- Needed: 20,000 a year, for pliers used in damp rooms on chain with 4.5 mm beads, 6 mm pitch and 1 mm links.
- Job: back up the cutter, hold an end bead while it is spread, form half of the bead closer, and hold cord sleeves up to 3.5 mm.
- Measure from the pivot: x along the jaw, y = 0 where jaws meet, z = 0 mid-thickness. Head 10 mm thick; the opposing boss, radius 9.5, fills z < 0.
- Opposing jaw: knife at z = 2, x 11.6–20.3, 0.2 wide from x 13.6 and merging into its boss before that; tooth at x 25.4, reaching y = 1.4; half cup at x 31; cone at x 38.5, reaching y = 4.5 and 2.3 wide at y = 2.
- Pivot: 8.95 mm journal, turning here; flush 90° head, 10.8 mm.
- Spring: 5.8 mm outside, 16 mm long shut, 16 mm behind the pivot.
- Stop: 48°, on the opposing jaw's shoulder, which is 11.3 mm out at −61° when shut.
- Grip envelope, distance/−y: 30/2.4–18.4, 60/12.6–25.5, 80/16.6–27.5, 110/10.6–23.8.
- Load: 200 N, 95 mm behind the pivot.

The tip decides this lever's shape. An end bead rests in a 90° countersink, 4.4 mm wide, and a 2.5 mm hole behind it lets the cone pass without touching. The bead's link comes in through a 1.5 mm slot that opens at the tip, and a V along the slot guides the bead in.

The next bead hangs behind this fork, so the fork is only about 2.4 mm thick at the seat. At 200 N it sees 19,000 / 38.5 = 494 N, which calls for hardened steel. With the damp, that means stainless 420, forged, then milled, hardened and ground.

The anvil's land is 0.6 mm, so a 0.2 mm knife can wander 0.2 mm either way. A 4 mm round notch takes the sleeves. The half cup has the bead's 4.5 mm, with grooves for its links and mouths for its neighbours.

The 9 mm bore leaves 0.05 mm on the journal. A 7 mm blind pocket, 7.8 mm deep, keeps the spring in without a fixing.

The model, in FreeCAD:

```python
"""Seat lever."""

import FreeCAD as App
import Part
from FreeCAD import Vector
from math import cos, radians, sin, tan

opening = 48
head_t, boss_r, corner_r = 10, 9.5, 1.1
boss_gap, lap_gap = 0.2, 0.04
shoulder_angle, shoulder_r = 61, 11.3  # jaw and shank meet here as the open stop, with no gap
shank_gap = 0.4
rivet_head_d = 10.8
seat_eye = (9, rivet_head_d)
rivet_land = 0.2
tip_x, land_end = 42.7, 34
land_gap, edge_runout = 0.1, 1  # the lands stand back, so that the cutting edges meet first and end the stroke
back_mid = (22, 8.1)
back_bevel = [Vector(7, 9.8, 0), Vector(31, 5.4, 0), Vector(tip_x, 2, 0)]
nose_x, tip_t = 33.5, 8
seat_nose = (2, 2.6, 3.8, (35, 5), (32, 6.3))  # y of its face at the root and at the tip, y of its back at the tip, the neck of its back
cutter_from, cutter_to, cutter_depth, cutter_r = 10.6, 22.3, 2.3, 1
heel_x, heel_r = cutter_from + cutter_r, 1.5
edge_z, edge_angle = 2, 60
anvil_land = 0.6
bead_x, bead_d = 31, 4.5  # No. 10 ball chain
cup_squeeze = 0.05  # the cups have the bead's size and shut this much on it, so that its seam butts
link_d, mouth_z = 1.3, 5.3  # the bead's links lie in grooves, its neighbours in the mouths
crimp_x, crimp_d = 25.4, 4  # for crimp sleeves; a tooth on the other jaw enters it
tip_r = 0.5
point_x = 38.5
seat_d, seat_hole, slot_w = 4.4, 2.5, 1.5
guide_from, guide_to = Vector(tip_x, 3.4, 0), Vector(point_x, 4.1, 0)  # root of the V along the slot
draft, forge_r = 6, 1.2
shank_rows = [(2, 5.1, 12, 12), (20, 5.1, 12, 12), (24, 8, 9, 9.2)]  # x, y, width, thickness
tang_rows = [shank_rows[-1], (36, 11.5, 8, 9), (48, 15.2, 7, 8.4), (60, 18.8, 6, 7.2), (72, 21.3, 5.2, 6.4),
             (84, 21.9, 5, 6.6), (97, 19.9, 5.4, 7.6), (112, 16, 6.5, 8.6)]
tang_end = (114.5, 15.8, 3.5, 3)
pocket_x = 16
pocket_d = 7
pocket_mouth = 8.6
pocket_depth = 7.8
pocket_lean = 15
drill_cone = tan(radians(90 - 118 / 2))  # slope of a drill's point


def polar(r, angle):
    return r * cos(radians(angle)), r * sin(radians(angle))


def prism(points, way):
    return Part.Face(Part.makePolygon(points + points[:1])).extrude(way)


def mirrored(shape):
    return shape.mirror(Vector(0, 0, 0), Vector(0, 0, 1))


def near(body, *spots):
    """The upright edges of a prism that lie nearest to these spots."""
    upright = [e for e in body.Edges if abs(e.tangentAt(e.FirstParameter).z) > 0.999]
    return [min(upright, key=lambda e: e.CenterOfMass.distanceToPoint(Vector(spot[0], spot[1], 0)))
            for spot in spots]


def tang_section(x, y, width, thick):
    lean = thick / 2 * sin(radians(draft))
    points = [(width / 2, 0), (width / 2 - lean, thick / 2), (lean - width / 2, thick / 2), (-width / 2, 0),
              (lean - width / 2, -thick / 2), (width / 2 - lean, -thick / 2)]
    points = [Vector(x, y + u, v) for u, v in points]
    edges, last = [], points[0]
    for before, corner, after in zip(points, points[1:], points[2:] + points[:1]):
        if abs(corner.z) > 1:
            back = (before - corner).normalize()
            ahead = (after - corner).normalize()
            half = back.getAngle(ahead) / 2
            start = corner + back * (forge_r / tan(half))
            middle = corner + (back + ahead).normalize() * (forge_r / sin(half) - forge_r)
            end = corner + ahead * (forge_r / tan(half))
            edges += [Part.makeLine(last, start), Part.Arc(start, middle, end).toShape()]
            last = end
        else:
            edges.append(Part.makeLine(last, corner))
            last = corner
    edges.append(Part.makeLine(last, points[0]))
    return Part.Wire(edges)


def forging():
    """The drop forging that both levers are cut from."""
    shank = Part.makeLoft([tang_section(*row) for row in shank_rows], True, True)
    tang = Part.makeLoft([tang_section(*row) for row in tang_rows], True, False, False, 8)
    end = Part.makeLoft([tang_section(*row) for row in (tang_rows[-1], tang_end)], True)
    handle = shank.fuse(tang).fuse(end).rotated(Vector(0, 0, 0), Vector(0, 0, 1), 180)

    # The head is machined all over, so a plain block serves as its blank
    head = Part.makeBox(56, 22.3, 2 * head_t, Vector(-12, -10.3, -head_t))
    return handle.fuse(head)


pocket_way = Vector(*polar(1, -90 - pocket_lean), 0)
pocket_floor = Vector(-pocket_x, -shank_gap, 0) + pocket_way * pocket_depth
edge_end = cutter_to - cutter_r - edge_runout
bevel_slope = tan(radians(edge_angle / 2))
nose_slope = (head_t - tip_t) / 2 / (tip_x - nose_x)
stop = -shoulder_angle - opening


def arms(nose, height):
    """The machined outline of a lever's jaw and shank, raised from the lap. The tang lies clear inside it."""
    root, tip, back, *neck = nose
    shoulder = polar(shoulder_r, shoulder_angle)
    edge = [(0, 0), (edge_end, 0), (edge_end + edge_runout, land_gap)]
    points = [shoulder, *edge, (land_end, land_gap), (land_end, root), (point_x + seat_d / 2, root),
              (tip_x, tip), (tip_x, back), *neck]
    points = [Vector(x, y, lap_gap / 2) for x, y in points]
    back_arc = Part.Arc(points[-1], Vector(*back_mid, lap_gap / 2), points[0]).toShape()
    outline = Part.Wire(Part.makePolygon(points).Edges + [back_arc])
    jaw = Part.Face(outline).extrude(Vector(0, 0, height))
    jaw = jaw.makeFillet(corner_r, near(jaw, (land_end, root), *neck))
    jaw = jaw.makeFillet(tip_r, near(jaw, (tip_x, back)))
    points = [(-1, -shank_gap), (-120, -shank_gap), (-120, -40), polar(40, stop), polar(2, stop)]
    shank = prism([Vector(x, y, lap_gap / 2) for x, y in points], Vector(0, 0, height))
    return jaw.fuse(shank)


def machined(nose):
    """The forging cut to its thickness, outline and lap."""
    corners = [polar(boss_r, angle) for angle in (0, shoulder_angle, 180, stop)]
    up, down = head_t / 2 - lap_gap / 2, -head_t / 2 - lap_gap / 2
    lap = Vector(0, 0, lap_gap / 2)
    boss_half = arms(nose, up).fuse(Part.makeCylinder(boss_r, up, lap)).removeSplitter()
    boss_half = boss_half.makeFillet(corner_r, near(boss_half, *corners))
    lap_half = arms(nose, down).cut(Part.makeCylinder(boss_r + boss_gap, -down, lap, Vector(0, 0, -1)))
    lap_half = lap_half.makeFillet(corner_r, near(lap_half, *corners[1:]))
    return boss_half.fuse(lap_half).removeSplitter().common(forging())


def cutter_relief(land, start):
    """The room above the cutting edge: it leaves a bevel and clears the beads."""
    points = [(-2, land / 2 - 2 * bevel_slope), (cutter_depth, land / 2 + cutter_depth * bevel_slope),
              (cutter_depth, head_t), (-2, head_t)]
    room = prism([Vector(start, y, z) for y, z in points], Vector(cutter_to - start, 0, 0))
    inner = [e for e in room.Edges if e.CenterOfMass.y > -1 and e.CenterOfMass.z < head_t - 1]
    return room.makeFillet(cutter_r, inner)


def heel_relief():
    """The room behind the cutting edge for the other lever's boss. Its foot is round, as the jaw's load enters the boss there"""
    room = Part.makeBox(6, 6, head_t, Vector(heel_x - 6, cutter_depth - 6, lap_gap / 2 - head_t))
    upright = [e for e in room.Edges if abs(e.tangentAt(e.FirstParameter).z) > 0.999]
    room = room.makeFillet(heel_r, upright)
    top = max(room.Faces, key=lambda f: f.CenterOfMass.z)
    return room.makeFillet(cutter_r, top.Edges)


def lever(nose, edge, land, root, eye):
    """What both levers share; edge is the height of the cutting edge, land its width, and root where its relief starts on the boss side."""
    bottom = -head_t / 2
    sink_r = eye[1] / 2 + rivet_land
    body = machined(nose)
    body = body.cut(Part.makeCylinder(eye[0] / 2, head_t, Vector(0, 0, bottom)))
    body = body.cut(Part.makeCone(0, sink_r, sink_r, Vector(0, 0, head_t / 2 - sink_r)))
    # Tapered nose
    points = [(nose_x, head_t / 2), (tip_x + 1, tip_t / 2 - nose_slope), (tip_x + 1, head_t)]
    taper = prism([Vector(x, -head_t, z) for x, z in points], Vector(0, 2 * head_t, 0))
    body = body.cut(taper).cut(mirrored(taper))
    # Long chamfers on the back
    for start, end in zip(back_bevel, back_bevel[1:]):
        way = (end - start).normalize()
        out = Vector(-way.y, way.x, 0)
        points = [(-1, head_t / 2 + 1), (3, head_t / 2 - 3), (3, head_t / 2 + 1)]
        bevel = prism([start - way * 2 + out * u + Vector(0, 0, z) for u, z in points],
                      way * ((end - start).Length + 4))
        body = body.cut(bevel).cut(mirrored(bevel))
    # Cutting edge
    body = body.cut(heel_relief())
    for room in (cutter_relief(land, root), mirrored(cutter_relief(land, cutter_from))):
        body = body.cut(room.translated(Vector(0, 0, edge)))
    # Closing cup, link groove and mouths
    body = body.cut(Part.makeCylinder(link_d / 2, head_t, Vector(bead_x, 0, bottom)))
    for spot in ((bead_x, -cup_squeeze / 2, 0), (bead_x, 0, mouth_z), (bead_x, 0, -mouth_z)):
        body = body.cut(Part.makeSphere(bead_d / 2, Vector(*spot)))
    # Spring pocket with a chamfered mouth
    depth = pocket_depth + 2
    pocket = Part.makeCylinder(pocket_d / 2, depth, pocket_floor - pocket_way * depth, pocket_way)
    point = Part.makeCone(pocket_d / 2, 0, pocket_d / 2 * drill_cone, pocket_floor, pocket_way)
    mouth = Part.makeCone(pocket_mouth / 2, 0, pocket_mouth / 2,
                          Vector(-pocket_x, -shank_gap, 0), Vector(0, -1, 0))
    return body.cut(pocket.fuse(point)).cut(mouth)


part = lever(seat_nose, edge_z, anvil_land, cutter_from, seat_eye)
part = part.cut(Part.makeCylinder(crimp_d / 2, head_t, Vector(crimp_x, 0, -head_t / 2)))

# The end bead slides along a V into its seat, its link in the slot and the next bead behind the fork
slot = Part.makeBox(tip_x - point_x + 1, head_t, slot_w, Vector(point_x, 0, -slot_w / 2))
guide = prism([guide_to, guide_to + Vector(0, -3, 3), guide_to + Vector(0, -3, -3)], guide_from - guide_to)
seat = Vector(point_x, seat_nose[0], 0)
seat_bore = Part.makeCylinder(seat_hole / 2, 5, seat, Vector(0, 1, 0))
seat_cone = Part.makeCone(seat_d / 2, 0, seat_d / 2, seat, Vector(0, 1, 0))

result = part.cut(slot).cut(guide).cut(seat_bore).cut(seat_cone).removeSplitter()
Part.show(result)
```
